- Joins the connecting rod of a lift to its crank.
- Datum: the crank's inner face, which is clamped against a gearbox flange. Nothing may stand proud of it there.
- Crank: 20 thick; its seat may be bored up to 25 mm and recessed at the inner face up to 30 mm across and 2.5 deep.
- Connecting rod: 15 thick, from 22 to 37 outside the datum, with a lined bush of 20 mm bore.
- The rod must come off for service without pressing the pin out.
- Load: 8.2 kN across the pin at the rod's middle, 17 kN if the lift jams at mid-stroke.
- The rod rocks on the pin at every lift. Dry indoor use.
- 1,500 a year.

Held at one end only, this pin is sized by bending. The rod's middle is 9.5 mm from the crank's face, so a jam gives 17 kN × 9.5 mm = 162 N m, or about 207 MPa in the 20 mm journal. Heat-treated 42CrMo4 carries that easily.

The grip in the crank is harder, because the seat is only 17.5 mm long, and the pin fills 17 mm of it at full diameter. I use the full 25 mm the bore allows: at 8.2 kN the pressure at the seat's edge is about 145 MPa, where 20 mm would give 182. The seat is 0.05 mm oversize for a press fit. A front edge that dropped from 25.05 to 19.96 mm across within 0.5 mm, about 79° to the axis, would shave the bore. So that 0.5 mm tapers only to 24.85 mm, about 11° to the axis, and the step down to the journal comes after it.

A head 29 mm across and 2 mm thick lies sunk in the recess, clear of the gearbox flange, and stops the pin from working outward.

The journal is 19.96 mm, induction-hardened and ground for the bush. A circlip groove just past the rod lets the rod come off while the pin stays in.

The model, in build123d:

```python
"""Crank pin. z = 0 is the floor of the crank's recess, 2.5 outside the crank's inner face; z points outward, to the rod."""

from build123d import *

PIN_D = 20
PIN_FIT = 0.04
LINK_T = 15
ARM_T = 20
GAP = 2
CRANK_PIN_SEAT, CRANK_PIN_RECESS = 25, (30, 2.5)
PRESS = 0.05


def pin_profile(seat, grip, seat_d=PIN_D, head=(25, 3)):
    """Head under z = 0, a seat that is pressed in, tapered at its front, the journal, and a groove for a DIN 471 circlip past the grip."""
    tight, r, groove = (seat_d + PRESS) / 2, (PIN_D - PIN_FIT) / 2, grip + 0.2
    return [(head[0] / 2, -head[1]), (head[0] / 2, 0), (tight, 0), (tight, seat - 0.5), (tight - 0.1, seat), (r, seat), (r, groove), (9.5, groove), (9.5, groove + 1.3), (r, groove + 1.3), (r, grip + 3), (r - 0.5, grip + 3.5)]


LEVER_GRIP = LINK_T + GAP + ARM_T
CRANK_PIN_GRIP = LEVER_GRIP - CRANK_PIN_RECESS[1]
CRANK_PIN = pin_profile(ARM_T - CRANK_PIN_RECESS[1], CRANK_PIN_GRIP, CRANK_PIN_SEAT, (29, 2))
profile = CRANK_PIN

with BuildPart() as part:
    with BuildSketch(Plane.XZ):
        Polygon((0, profile[0][1]), *profile, (0, profile[-1][1]), align=None)
    revolve(axis=Axis.Z)

result = part.part
```
